In a robot joint's planetary gear, three planets roll inside a fixed ring. Design that ring. Distances run forward from the shoulder that it rests on.
- Seat: an aluminium case, 56.00 mm bore over 9.5 mm, then 56.5 mm. Its wall round the ring is 2 mm thick. The shoulder's bore is 50 mm. The ring may not move in the seat.
- Four 2 mm dowels stand on a 56 mm circle, 90° apart, half in the case wall, from the shoulder to 11 mm. They are set in retaining compound, in the case and in the ring.
- Planets: 40 teeth, module 0.5, 20° pressure angle, axes 15 mm from the centre. They lie at 0.4 to 9.4 mm and float 0.1 mm each way. Their teeth are 0.01 mm thin.
- Play in each mesh: 0.02 mm.
- The 46 mm planet carrier must pass through.
- A fixed washer stands at 12.5 mm.
- Peak load: 411 N at each planet, in both directions. Greased.
- 1,500 a year.

Planets of 40 teeth on a 15 mm radius need a ring of 100 teeth, with a 50 mm pitch circle. The tooth tips stand on 49 mm, so the carrier passes with 1.5 mm all round.

At peak each mesh carries 411/9 = 46 N per mm of width on small teeth. The ring is therefore 31CrMoV9, turned, broached, nitrided and ground. Nitriding distorts a rim of only 2.4 mm less than quenching would. Teeth and dowel grooves run right through, which gives the broach and the reamer a free way out.

A width of 10 mm covers the planets wherever they float. The ring's half of the mesh play is 0.01 mm. But pressing in closes the ring by about 0.012 mm in diameter, which takes 2 × 0.006 × tan 20° = 0.004 mm of play. Tooth spaces only 0.01 mm wide of nominal would leave the mesh 0.016 mm. They are therefore 0.014 mm wide of nominal, and the mesh keeps 0.02 mm once the ring is pressed in.

The outside is 56.06 mm, a press fit. In the thin case it presses with about 4 N/mm², which at friction 0.12 holds some 21 N m. The peak is 3 × 411 N × 25 mm = 31 N m, so the dowels carry the rest. The retaining compound must fill their grooves: dry, the ring could turn 0.05 mm each way at the seat, and that would add to the backlash. The four 2.1 mm grooves each lie behind a tooth, and 1.3 mm of steel remains between groove and root circle.

The model, in CadQuery:

```python
"""Ring gear."""

from math import acos, cos, degrees, pi, radians, sin, tan
import cadquery as cq


def polar(radius, angle):
    return radius * cos(radians(angle)), radius * sin(radians(angle))


def circle_of(diameter, count, start=0):
    return [polar(diameter / 2, start + 360 * i / count) for i in range(count)]


EDGE = 0.2
MODULE, PRESSURE_ANGLE = 0.5, 20
SUN_TEETH = 20
PLANET_TEETH = 40
RING_TEETH = SUN_TEETH + 2 * PLANET_TEETH
BACKLASH = 0.01 + 0.004  # the ring's half of the play, and what pressing in takes
RING_D, RING_W = 56, 10
RING_OUT = RING_D + 0.06
DOWEL_D = 2
DOWEL_HOLES = circle_of(RING_D, 4)
RING_GROOVE_D = DOWEL_D + 0.1


def flank(teeth, backlash, addendum=1, dedendum=1.25):
    """(radius, degrees off the tooth's middle) along an involute flank, from root to tip."""
    pitch = MODULE * teeth / 2
    base, root, tip = pitch * cos(radians(PRESSURE_ANGLE)), pitch - dedendum * MODULE, pitch + addendum * MODULE

    def involute(r):
        angle = acos(base / r)
        return tan(angle) - angle

    half = (pi * MODULE / 2 - backlash) / (2 * pitch) + involute(pitch)
    return [(r, degrees(half - involute(r))) for r in (root, (root + pitch) / 2, pitch, (pitch + tip) / 2, tip)]


def ring_teeth():
    """The room inside the ring gear, with a tooth of the ring on +x."""
    side, step = flank(RING_TEETH, -BACKLASH, 1.25, 1), 360 / RING_TEETH
    (root, foot), (tip, _) = side[0], side[-1]
    room = cq.Workplane("XY").moveTo(*polar(root, step / 2 - foot))
    for i in range(RING_TEETH):
        middle = step * (i + 0.5)
        rising = [polar(r, middle - a) for r, a in side]
        falling = [polar(r, middle + a) for r, a in reversed(side)]
        room = (
            room.spline(rising[1:], includeCurrent=True)
            .threePointArc(polar(tip, middle), falling[0])
            .spline(falling[1:], includeCurrent=True)
            .threePointArc(polar(root, middle + step / 2), polar(root, middle + step - foot))
        )
    return room.close().extrude(RING_W, combine=False)


dowel_grooves = cq.Workplane("XY").pushPoints(DOWEL_HOLES).circle(RING_GROOVE_D / 2).extrude(RING_W)

ring = (
    cq.Workplane("XY")
    .circle(RING_OUT / 2)
    .extrude(RING_W)
    .edges("%CIRCLE")
    .chamfer(EDGE)
    .cut(ring_teeth())
    .cut(dowel_grooves)
)

result = ring
```
